Cover the front of a robot's thigh. It carries no load beyond knocks, has to come off for service, and fits both legs: 40 a year.

Origin in the middle of the knee axis; x across, y back, z up, mm.

- It meets the rear cover in the plane y = −4. There the half width is 55 at z = 62, 59 at 125, 63 at 190, 67 at 255 and 66 at 316.
- Lugs inside have M3 threads on both flanks, at y = −13, z = 96 and 300, with their faces 3 below the outer surface.
- At the top a cap closes the thigh. Its edge rises from z = 306 in front to 370 at y = −14, and its rod slot reaches forward to y = −81.
- The knee's own cover, 72 wide, rises to z = 48 in front when the leg is straight, and moves away as the knee bends.

It should look smooth and be painted white.

A large, thin, smooth skin at forty a year suits vacuum forming: one simple tool, and an ABS surface that takes paint. The formed wall is 3 mm, which matches the lugs. The sheet has to start at about 6 mm: the skin measures some 250 mm round and spans 126 mm, so forming halves the thickness. A 3 mm sheet would end at about 1.5 mm, less than the 2 mm that the screw heads sink.

The seam lies on the thigh's widest line, and from there the walls lean in by 3°, so the shell leaves its tool without undercuts. Its front stands at y = −86 to −91, ahead of the cap's slot.

The router then trims it. The top follows the cap's edge. Below, the flanks run down beside the knee to z = 6. A notch, 74 mm wide at its top and opening toward the knee, reaches up to z = 68, so the knee's cover has more than 3 mm on each side and 20 mm above. A groove 0.5 mm deep frames the notch.

Two countersunk M3 screws in each flank hold the shell, so it comes off forward without touching the rear one.

The model, in build123d:

```python
"""Thigh shell front. Front (half -1) or back shell of a thigh or shin; both legs share them."""

import math
from bisect import bisect
from functools import cache
from itertools import accumulate
from build123d import *

def sin(degrees):
    return math.sin(math.radians(degrees))


def cos(degrees):
    return math.cos(math.radians(degrees))


THIGH = 424
SHIN = 403
FORMED_WALL = 3
SEAM = 0.15
DRAFT = 3  # the formed shells lean in from their seams
SEAM_DEPTH, SEAM_BALL, SEAM_STEP = 0.5, 2, 6  # the grooves between panels
THIGH_ROWS = ((0, -44, 44, -76, 24, 2.9, 2.3), (28, -52, 52, -82, 32, 2.9, 2.3), (62, -55, 55, -86, 40, 2.9, 2.3), (125, -59, 59, -88, 51, 2.9, 2.3),
              (190, -63, 63, -89, 61, 2.9, 2.3), (255, -67, 67, -91, 70, 2.9, 2.3), (316, -66, 66, -91, 76, 2.9, 2.3),
              (378, -60, 60, -88, 72, 2.9, 2.3))
SHIN_ROWS = ((-398, -40, 40, -38, 55, 2.6, 2.8), (-357, -43, 43, -44, 58, 2.6, 2.8), (-292, -49, 49, -50, 62, 2.6, 2.8),
             (-228, -55, 55, -57, 68, 2.7, 2.8), (-164, -61, 61, -64, 74, 3.4, 3.4), (-112, -62, 62, -68, 76, 3.7, 3.9),
             (-72, -59, 59, -57, 73, 3.2, 3.4), (-38, -53, 53, -44, 64, 2.9, 2.6), (-8, -45, 45, -33, 48, 3, 2.4))
LEG_SECTIONS = 20
THIGH_MID = -4
SHIN_MID = 4
THIGH_TRIM = ((-100, 62, 0), (-36, 6, 30), (2, 6, 8.5), (90, 240, 0), (90, 338, 0), (22, 370, 40), (-14, 370, 27), (-62, 330, 80), (-100, 299, 0))
SHIN_TRIM = ((-80, -75, 0), (-20, -14.5, 22), (8, -14.5, 6.5), (90, -171, 0), (90, -358, 0), (22, -392, 30), (-12, -392, 22), (-80, -330, 0))
THIGH_NOTCH, KNEE_NOTCH = ((0, 68, 0), (37, 68, 18), (40, -4, 0), (0, -4, 0)), ((0, -97, 0), (33, -97, 20), (37.5, -52, 80), (37.5, 0, 0), (0, 0, 0))
ANKLE_NOTCH = ((0, -323, 0), (26, -323, 19), (34, -370, 60), (34, -410, 0), (0, -410, 0))
KNEE_CREASES = {"thigh": ((-44, 66, 0), (-36, 93, 22), (36, 93, 22), (44, 66, 0)), "shin": ((-44, -90, 0), (-40, -126, 24), (40, -126, 24), (44, -90, 0))}
CLEAR = {2.5: 2.9, 3: 3.4, 4: 4.5, 5: 5.5, 6: 6.6, 8: 9}  # ISO 273 medium
SUNK_HEAD = 2.24
SHIN_BLOCKS = (-60, -215, -342)
CAP_Z, LUG_Z = 300, 96  # where the thigh shells are screwed
GROMMET_HOLE = 19
HALF_TURN = [(cos(t), sin(t)) for t in range(181)]


def between(rows, count):
    """Rows at even steps along the outline, on curves that pass through the given rows and never overshoot them."""
    steps = [math.hypot(b[0] - a[0], max(abs(v - u) for u, v in zip(a[1:5], b[1:5]))) for a, b in zip(rows, rows[1:])]
    rates = [[(v - u) / h for u, v in zip(a, b)] for a, b, h in zip(rows, rows[1:], steps)]
    slopes = [rates[0], *([2 * p * q / (p + q) if p * q > 0 else 0 for p, q in zip(a, b)] for a, b in zip(rates, rates[1:])), rates[-1]]
    out = []
    for i in range(count):
        s, k = i * sum(steps) / (count - 1), 0
        while k < len(steps) - 1 and s > steps[k]:
            s, k = s - steps[k], k + 1
        t, h = s / steps[k], steps[k]
        out.append([(1 + 2 * t) * (1 - t) ** 2 * a + t * (1 - t) ** 2 * h * p + t * t * (3 - 2 * t) * b + t * t * (t - 1) * h * q
                    for a, b, p, q in zip(rows[k], rows[k + 1], slopes[k], slopes[k + 1])])
    return out


def arch(row, mid, side, lean, spots=12):
    """Points on the front (side -1) or back (+1) of a section, from its left end to its right. It leans in from mid by lean."""
    z, x0, x1, front, back, n_front, n_back = row
    mid = (front + back) / 2 if mid is None else mid
    deep, n, half = (front if side < 0 else back) - mid, n_front if side < 0 else n_back, (x1 - x0) / 2
    rays = [(c, s, (abs(c) ** n + abs(s) ** n) ** (-1 / n)) for c, s in HALF_TURN]
    fine = [complex(x0 + half + (half - lean * abs(deep) * s * r) * c * r, mid + deep * s * r) for c, s, r in rays]
    run = [0, *accumulate(abs(b - a) for a, b in zip(fine, fine[1:]))]
    cuts = [(bisect(run, s := run[-1] * k / spots) - 1, s) for k in range(1, spots)]
    points = [fine[0], *(fine[i] + (fine[i + 1] - fine[i]) * ((s - run[i]) / (run[i + 1] - run[i])) for i, s in cuts), fine[-1]]
    return [Vector(p.real, p.imag, z) for p in points]


def inset(grid, wall, closed):
    """Each ring of points moved in its own plane until it lies wall inside the surface."""
    out = []
    for i, ring in enumerate(grid):
        centre, n, points = sum(ring, Vector()) / len(ring), len(ring), []
        for k, p in enumerate(ring):
            along = ring[(k + 1) % n] - ring[k - 1] if closed or 0 < k < n - 1 else Vector(0, 1)
            way, up = Vector(along.Y, -along.X).normalized(), grid[min(i + 1, len(grid) - 1)][k] - grid[max(i - 1, 0)][k]
            way = way if way.dot(p - centre) > 0 else -way
            points.append(p - way * wall * math.hypot(1, up.dot(way) / up.Z))
        out.append(points)
    return out


def half_rings(rows, mid, side, depth, count):
    """Sections of the drafted front (side -1) or back (+1) half of a body, depth inside its surface."""
    rows, grid = between(rows, count), []
    for i, r in enumerate(rows):
        a, b = rows[max(i - 1, 0)], rows[min(i + 1, count - 1)]
        grid.append(arch(r, mid, side, math.tan(math.radians(DRAFT)) * math.hypot(1, (b[2] - a[2]) / (b[0] - a[0])), 16))
    return [Edge.make_spline(ring, parameters=list(range(len(ring)))) for ring in inset(grid, depth, False)]


@cache
def half_skin(rows, mid, side, outer, inner, count):
    """That half as a solid, outer inside its surface; with inner, only the layer between the two depths."""
    curves = [half_rings(rows, mid, side, depth, count) for depth in (outer, inner or 0)]
    if inner is None:
        return Solid.make_loft([Wire([a, Edge.make_line(a @ 1, a @ 0)]) for a in curves[0]])
    return Solid.make_loft([Wire([a, Edge.make_line(a @ 1, b @ 1), b, Edge.make_line(b @ 0, a @ 0)]) for a, b in zip(*curves)])


def path(corners, close=False):
    """A line through corners (u, v, radius), each rounded by its radius."""
    points, edges = [Vector(*c[:2]) for c in corners], []
    here = points[0]
    for before, p, after, c in zip(points, points[1:], points[2:] + points[:1], corners[1:]):
        if len(c) > 2 and c[2]:
            a, b = (before - p).normalized(), (after - p).normalized()
            half = a.get_angle(b) / 2
            start, end = (p + way * (c[2] * cos(half) / sin(half)) for way in (a, b))
            edges += [Edge.make_line(here, start), Edge.make_three_point_arc(start, p + (a + b).normalized() * (c[2] / sin(half) - c[2]), end)]
            here = end
        else:
            edges.append(Edge.make_line(here, p))
            here = p
    return Wire(edges + [Edge.make_line(here, points[0])] * close)


def outline(corners, plane=Plane.XY):
    """The face inside such a line, on a plane."""
    return plane * Face(path(corners, True))


def both_sides(corners):
    """A half outline that starts and ends on u = 0, completed by its mirror image."""
    return (*corners, *((-c[0], *c[1:]) for c in corners[-2:0:-1]))


def prism(corners, plane, start, end):
    """An outline drawn along the plane's normal from start to end."""
    return Solid.extrude(outline(corners, plane.offset(start)), plane.z_dir * (end - start))


def block(x0, x1, y0, y1, z0, z1):
    return Solid.make_box(x1 - x0, y1 - y0, z1 - z0, Plane((x0, y0, z0)))


def facing(point, way):
    """A place whose z points along way."""
    return Location(Plane(Vector(point), z_dir=Vector(way)))


def on_skin(body, point, way):
    """Where a ray from inside meets the body's surface, looking out square to it."""
    hit, normal = max(body.find_intersection_points(Axis(point, way)), key=lambda h: h[0].dot(Vector(way)))
    return facing(hit, normal if normal.dot(Vector(way)) > 0 else -normal)


def spun(corners):
    return Solid.revolve(outline(corners, Plane.XZ), 360, Axis.Z)


OUT = 0.2  # a cutter starts this far outside its face


def cut(*solids):
    add(list(solids), mode=Mode.SUBTRACT)


def keep(solid):
    add(solid, mode=Mode.INTERSECT)


def bore(places, profile):
    """Holes of one profile; each place's z points out of the piece."""
    tool = spun(profile)
    cut(*(p * tool for p in places))


def through(places, d, depth):
    bore(places, ((0, OUT), (d / 2, OUT), (d / 2, -depth - OUT), (0, -depth - OUT)))


def countersunk(places, m, depth, out=0):
    """Clearance holes for ISO 10642 screws, whose heads end at the places; out clears a curved skin above them."""
    head, r = SUNK_HEAD * m / 2, CLEAR[m] / 2
    mouth = ((0, out + 1), (head + 0.1, out + 1), (head + 0.1, 0.1)) if out else ((0, OUT), (head + OUT, OUT))
    bore(places, (*mouth, (r, r - head), (r, -depth - OUT), (0, -depth - OUT)))


X = Vector(1, 0, 0)
Y = Vector(0, 1, 0)


def seam_on(body, corners, half=-1):
    """Axis of a round groove in a body's front (half -1) or back, along a line that is seen from there. It runs out at both ends."""
    line = Plane.XZ * path(corners)
    steps = round(line.length / SEAM_STEP)
    heights = [SEAM_BALL / 2 + 0.2, *[SEAM_BALL / 2 - SEAM_DEPTH] * (steps - 1), SEAM_BALL / 2 + 0.2]
    return Edge.make_spline([(on_skin(body, line @ (k / steps), Y * half) * Pos(0, 0, height)).position for k, height in enumerate(heights)])


def cut_seams(seams):
    for seam in seams:
        steps = round(seam.length / SEAM_STEP)
        places = [(seam @ (k / steps), seam % (k / steps)) for k in range(steps + 1)]
        cut(Solid.make_loft([Wire.make_circle(SEAM_BALL / 2, Plane(at, x_dir=way * way.Y - Y, z_dir=way)) for at, way in places]))


LEG_SKINS = {"thigh": (THIGH_ROWS, THIGH_MID, THIGH_TRIM, (LUG_Z, CAP_Z)), "shin": (SHIN_ROWS, SHIN_MID, SHIN_TRIM, (SHIN_BLOCKS[0], SHIN_BLOCKS[2]))}
NOTCHES = {"thigh": (THIGH_NOTCH,), "shin": (KNEE_NOTCH, ANKLE_NOTCH)}


def leg_skin(link, half, outer=0, inner=None):
    return half_skin(*LEG_SKINS[link][:2], half, outer, inner, LEG_SECTIONS)


@cache
def leg_screws(link, half, level):
    _, mid, _, levels = LEG_SKINS[link]
    return [on_skin(leg_skin(link, half), (0, mid + 9 * half, levels[level]), X * k) * Pos(0, 0, -0.3) for k in (1, -1)]


@cache
def thigh_grommet():
    return on_skin(leg_skin("thigh", 1), (0, 0, CAP_Z + 18), Y)


@cache
def knee_crease(link):
    return seam_on(leg_skin(link, -1), KNEE_CREASES[link])


link = "thigh"
half = -1

_, mid, trim, _ = LEG_SKINS[link]
with BuildPart() as shell:
    add(leg_skin(link, half, 0, FORMED_WALL))
    keep(prism(trim, Plane.YZ, -99, 99) & block(-99, 99, *sorted((mid + half * SEAM, half * 120)), -SHIN, THIGH))
    if half < 0:
        cut(*(prism(both_sides(notch), Plane.XZ, -9, 120) for notch in NOTCHES[link]))
        cut_seams([knee_crease(link)])
    countersunk(leg_screws(link, half, 0) + leg_screws(link, half, 1), 3, FORMED_WALL + 0.5, out=0.6)
    if (link, half) == ("thigh", 1):
        through([thigh_grommet()], GROMMET_HOLE, FORMED_WALL + 3)

result = shell.part
```
